Fitters reach a rotary table's drain plug and adjusting screws through an opening in its side. Please design the lid.

The lid lies in a recess 398 long and 187 high. Ten M5 threads form a 382 x 171 rectangle, four along and three up, centred in the recess. Seven are in the iron housing; the three at one end are in a second casting bolted on, which may sit a few tenths of a millimetre off. A foam gasket, 1.5 thick, lies underneath, with a 10 mm washer, 1 thick, round each screw to limit its squeeze. When the table stands upright, this side faces the machine table, 33 mm from the recess floor. Coolant splashes it; nothing loads it. 60 a year.

Nothing loads the lid but its gasket, so plain 2 mm DC01 sheet is enough, laser cut and painted against coolant.

It measures 396 x 185 mm, which leaves 1 mm all round in the recess. Ten holes match the threads. They are 5.8 mm for M5 screws, 0.4 mm free each way, so the lid still goes on when the two castings are slightly out of line.

The washers set the gap at 1 mm, and the sheet spans up to 127 mm between them while it holds the foam down. Washer, sheet and a 2.75 mm button head add up to under 6 mm, so the lid stays far from the machine table in the 33 mm recess.

The model, in CadQuery:

```python
"""Access cover."""

import cadquery as cq


def border(width, height, across, up):
    """Evenly spaced places round a rectangle."""
    return [(width * (i / (across - 1) - 0.5), height * (j / (up - 1) - 0.5))
            for i in range(across) for j in range(up) if i in (0, across - 1) or j in (0, up - 1)]


CLEAR = {3: 3.4, 5: 5.8, 6: 6.6, 8: 9, 10: 11, 16: 17.5}
ACCESS_SIZE, ACCESS_T = (396, 185), 2
ACCESS_SCREWS = border(382, 171, 4, 3)


def make_sheet(size, corner, thickness, holes):
    sheet = (
        cq.Workplane("XY")
        .box(*size, thickness, centered=(True, True, False))
        .edges("|Z")
        .fillet(corner)
    )
    for d, places in holes:
        sheet = sheet.cut(cq.Workplane("XY").pushPoints(places).circle(d / 2).extrude(thickness))
    return sheet


ACCESS_COVER = ACCESS_SIZE, 2, ACCESS_T, [(CLEAR[5], ACCESS_SCREWS)]

result = make_sheet(*ACCESS_COVER)
```
